When a 10 kV switch is earthed, a fault must run from its earth contacts down to the cubicle's earth bar: 20 kA for 0.3 s. Design that conductor.

Measure from the cubicle's middle at floor level, seen from the front. At the top, a strip 4 mm thick, its faces 153 and 157 mm to the left, ends 301 mm to the rear. A joint plate on its right face offers you an M10 bolt 323 mm to the rear and 1,481 mm up. Below that bolt, a steel deck has a slot 6 x 48 mm, centred 155 mm left.

At the bottom, an M12 boss faces forward, 110 mm left and 115 mm up. Its face is 353 mm to the rear, and the earth bar lies 4 mm in front of it. The bar is 50 mm high, centred on the boss, and runs out through the cubicle's left side. In one cubicle a turning shaft reaches 152 mm left. 400 a year.

The top joint lies parallel to the cubicle's side and the bottom one parallel to its back, so the strap needs one right-angle fold. I cut it from 4 mm ETP copper by laser and fold it once, so there is no extra joint in the fault's path.

At 4 mm it continues the switch's strip in the same plane and also fills the gap between boss and earth bar, where one M12 bolt clamps all three. Lying flat in that plane, it clears the turning shaft by 1 mm.

The long leg is 40 mm wide, which leaves 4 mm at each edge of the deck's slot. Its M10 hole is the weakest section: (40 - 11) x 4 = 116 mm2. The fault puts 172 A/mm2 there and warms it by about 172² x 0.3 / 180 = 49 K, which bare copper stands.

The fold is a band 50 mm high, which passes 10 mm above the earth bar, and from which the foot drops to the boss.

The model, in build123d:

```python
"""Switch earth strap. From the switch's earth contacts down through the deck to the earth bar."""

from build123d import *

def about(size, middle=0):
    return middle - size / 2, middle + size / 2


BOSS_HIGH = 22
EARTH_BAR = (50, 4)
MV_DEEP = 750
MV_LOWER = 1400
MV_DECK_T = 4
SHELL_FLANGE = 22
SWITCH_Z = MV_LOWER + MV_DECK_T + SHELL_FLANGE
EARTH_STRIP_X = (-157, -153)
EARTH_STRIP = 80
STRAP_Y = (303, 343)
FISHPLATE_Z = 55
MV_EARTH_Y = MV_DEEP / 2 - BOSS_HIGH - EARTH_BAR[1]
MV_BOSS_X = -110
PE_Z = 115
CUT = Mode.SUBTRACT


def push(sketch, axis, span, mode=Mode.ADD, at=Location()):
    """Extrudes a sketch over a span."""
    plane = {"X": Plane.YZ.offset(min(span)), "Y": Plane.XZ.offset(-max(span)), "Z": Plane.XY.offset(min(span))}[axis]
    plane = Plane(at * plane.location)
    extrude(plane * sketch, amount=abs(span[1] - span[0]), dir=plane.z_dir, mode=mode)


def block(x, y, z, mode=Mode.ADD):
    with Locations(tuple(sum(span) / 2 for span in (x, y, z))):
        Box(*(abs(b - a) for a, b in (x, y, z)), mode=mode)


def rod(d, axis, span, spots=((0, 0),), mode=Mode.ADD):
    with BuildSketch() as sketch:
        with Locations(*spots):
            Circle(d / 2)
    push(sketch.sketch, axis, span, mode)


def drill(d, axis, span, spots=((0, 0),)):
    rod(d, axis, span, spots, CUT)


def bent(points, t, axis, span, radius=None, at=Location()):
    """A bent strip. One face follows the points; the metal lies to their left, or to their right if t is negative. Inside radius: one thickness, unless given."""
    points, radius = [Vector(p) for p in points], radius or abs(t)
    ways = [(b - a).normalized() for a, b in zip(points, points[1:])]
    lefts = [Vector(-way.Y, way.X) for way in ways]
    edges = [Edge.make_line(points[k], points[k] + lefts[k] * t) for k in (0, -1)]
    for off in (0, t):
        last = points[0] + lefts[0] * off
        for corner, a, b in zip(points[1:], lefts, lefts[1:]):
            reach = max(t, 0) + radius if a.cross(b).Z > 0 else min(t, 0) - radius
            centre = corner + (a + b) * (reach / (1 + a.dot(b)))
            arc = [centre + left * (off - reach) for left in (a, (a + b).normalized(), b)]
            edges += [Edge.make_line(last, arc[0]), Edge.make_three_point_arc(*arc)]
            last = arc[2]
        edges.append(Edge.make_line(last, points[-1] + lefts[-1] * off))
    push(Face(Wire(edges)), axis, span, at=at)


x, back, bend = EARTH_STRIP_X[0], MV_EARTH_Y + EARTH_BAR[1], PE_Z + 60
with BuildPart() as p:
    bent([(x, STRAP_Y[0]), (x, back), (MV_BOSS_X + 25, back)], -EARTH_BAR[1], "Z", about(EARTH_BAR[0], bend), 6)
    block(EARTH_STRIP_X, STRAP_Y, (bend, SWITCH_Z + EARTH_STRIP))
    block(about(EARTH_BAR[0], MV_BOSS_X), (MV_EARTH_Y, back), (PE_Z - EARTH_BAR[0] / 2, bend))
    drill(13.5, "Y", (MV_EARTH_Y, back), [(MV_BOSS_X, PE_Z)])
    drill(11, "X", EARTH_STRIP_X, [(sum(STRAP_Y) / 2, SWITCH_Z + FISHPLATE_Z)])

result = p.part
```
